The hose bundle of an underwater crawler is pulled by a wire rope inside it, so that no hose is strained. The rope ends in a threaded stud, which needs an anchor in the corner of a steel trough.

Requirements:
- Datum: the inner corner where the trough's floor meets its upright side, both 5 mm steel. A weld bead runs along that corner.
- The M10 stud runs parallel to the corner, 22 mm from the floor and 22 from the side.
- A nut, 16 across flats, sits on each face of the anchor. Both must be reached with a spanner.
- The crawler pulls with 2.4 kN along the stud.
- Other hoses pass close by on the open side.
- Wet and gritty; 40 a year.

A small plate across the corner, welded along both the floor and the side, is the shortest path for the pull. It is laser-cut from 8 mm S235, 36 × 36, with an 11 mm hole for the stud.

The hole is 22 from each welded edge, as the stud demands, and 14 from the free edges, which covers the nut's 9.2 mm corner radius. The corner toward the hoses is rounded 14. The opposite one is cut off by 6 mm, so that the plate clears the trough's own weld.

Each welded edge is 30 long. If each takes half of 2.4 kN on a lever of 22 mm, the plate bends there with 26.4 N m / 320 mm³ = 83 MPa, about a third of its yield.

CAD program (build123d, mm):

```python
"""Rope lug. Stands across the corner between the trough's floor and its upright side; its own corner is cut off for their weld.

The origin is on the stud's axis, which runs along Z; the trough's inner corner is at X = Y = -22, with the side along Y and the floor along X.
"""

from build123d import *

PLATE = 8
CLEAR = {4: 4.5, 6: 6.6, 8: 9, 10: 11, 12: 13.5, 20: 22}  # clearance holes
WELD_EDGE = 4
ROPE_STUD = 10
ROPE_OFF = 22
ROPE_EDGE = 14


def holes(places, d):
    with Locations(*places):
        Circle(d / 2, mode=Mode.SUBTRACT)


with BuildPart() as lug:
    with BuildSketch():
        with Locations((-ROPE_OFF, -ROPE_OFF)):
            Rectangle(ROPE_OFF + ROPE_EDGE, ROPE_OFF + ROPE_EDGE, align=Align.MIN)
        fillet(vertices().sort_by_distance((ROPE_EDGE, ROPE_EDGE, 0))[0], ROPE_EDGE)
        chamfer(vertices().sort_by_distance((-ROPE_OFF, -ROPE_OFF, 0))[0], WELD_EDGE + 2)
        holes([(0, 0)], CLEAR[ROPE_STUD])
    extrude(amount=PLATE)

result = lug.part
```
